A threaded ring has to hold the front glass of a 100 m underwater lamp and show through the drone's nose. Measure forward from the shoulder on the lamp body where the ring stops, in millimetres.
- Lamp body: thread M29 x 1, present from 2 to 6.3; body 31 across behind the shoulder.
- Glass: 26 across, 3 to 3.1 thick, its front face at 10.5. An O-ring behind it needs that position held. Inside the O-ring the body has a rim at 7.4, which the water presses the glass on.
- Nose skin: a 28.2 mm hole, slanted 10°. Its inner face lies a little over 12 ahead at the hole's edge, and the ring's front should end near 15.
- Light leaves an aperture 18.3 across, just behind the glass, and spreads.

Water pushes the glass away from the ring, so the ring carries only the seal's squeeze. It must come off for service, after years in the sea. Two per drone, 8,000 a year.

The glass seat is cut at 10.5 mm in the same chucking as the thread. When the ring reaches the body's shoulder, the seal's squeeze is set by the metal and the glass's thickness, not by how hard someone tightens it. The thickest glass just fills the 3.1 mm between the body's rim and the seat, so the seat's depth is held to 10.5 +0.05/-0 and the rim must not stand over 7.4. Otherwise the ring could clamp the glass against metal before it reached the shoulder.

Behind the seat is a 26.6 mm pocket for the glass, then a thread that overlaps the body's by about 4 mm. In front, the opening starts at 21 mm and flares to 25 mm, wider than the beam's source.

Outside, the ring is 32 mm across. At 12 mm it steps down to a 27 mm nose, which passes the skin's slanted hole. Four notches, 2 mm wide and 1.5 mm deep, let a pin spanner turn it from the front.

It is turned from aluminium 6061-T6, the notches are milled, and the whole is anodised against the sea. The thread lies outside the seal and gets wet, and anodising alone won't keep it from seizing. It is greased at every assembly, with a PFPE grease, which doesn't swell the silicone O-ring.

The part in OpenSCAD (millimetres):

```openscad
// Lamp bezel. z points forward along the beam; the body's shoulder, the brief's datum, is at z = -15.

$fn = 96;

BEZEL_D = 32;
BEZEL_NOSE_D = 27;
BEZEL_FRONT = -0.2;
BEZEL_STEP = -3;
BEZEL_MOUTH = 25;
BEZEL_THROAT = 21;
NOTCH_W = 2;
NOTCH_DEPTH = 1.5;
LAMP_GLASS_D = 26;
LAMP_GLASS_T = 3;
LAMP_GLASS_Z = -7.5;
LAMP_THREAD = 29;
LAMP_SHOULDER = -15;

// From the skirt's mouth to the front.
function bezel_bore() =
    let (thread = LAMP_THREAD / 2, seat = LAMP_GLASS_Z + LAMP_GLASS_T)
    [
        [thread, LAMP_SHOULDER],
        [thread, LAMP_GLASS_Z - 1.5],
        [thread + 0.2, LAMP_GLASS_Z - 1.5],
        [thread + 0.2, LAMP_GLASS_Z + 0.5],
        [LAMP_GLASS_D / 2 + 0.3, LAMP_GLASS_Z + 0.5],
        [LAMP_GLASS_D / 2 + 0.3, seat],
        [BEZEL_THROAT / 2, seat],
        [BEZEL_THROAT / 2, seat + 0.6],
        [BEZEL_MOUTH / 2, BEZEL_FRONT]
    ];

// From the front to the skirt's mouth.
function bezel_outside() =
    let (r = BEZEL_D / 2)
    [
        [BEZEL_NOSE_D / 2, BEZEL_FRONT],
        [BEZEL_NOSE_D / 2, BEZEL_STEP],
        [r - 0.8, BEZEL_STEP],
        [r, BEZEL_STEP - 0.8],
        [r, LAMP_SHOULDER]
    ];

module bezel() {
    difference() {
        rotate_extrude()
            polygon(concat(bezel_bore(), bezel_outside()));

        // for the pin spanner
        for (a = [0 : 90 : 270])
            rotate([0, 0, a])
                translate([BEZEL_NOSE_D / 2 - 1 - 5 / 2, -NOTCH_W / 2, BEZEL_FRONT - NOTCH_DEPTH])
                    cube([5, NOTCH_W, 2]);
    }
}

bezel();
```
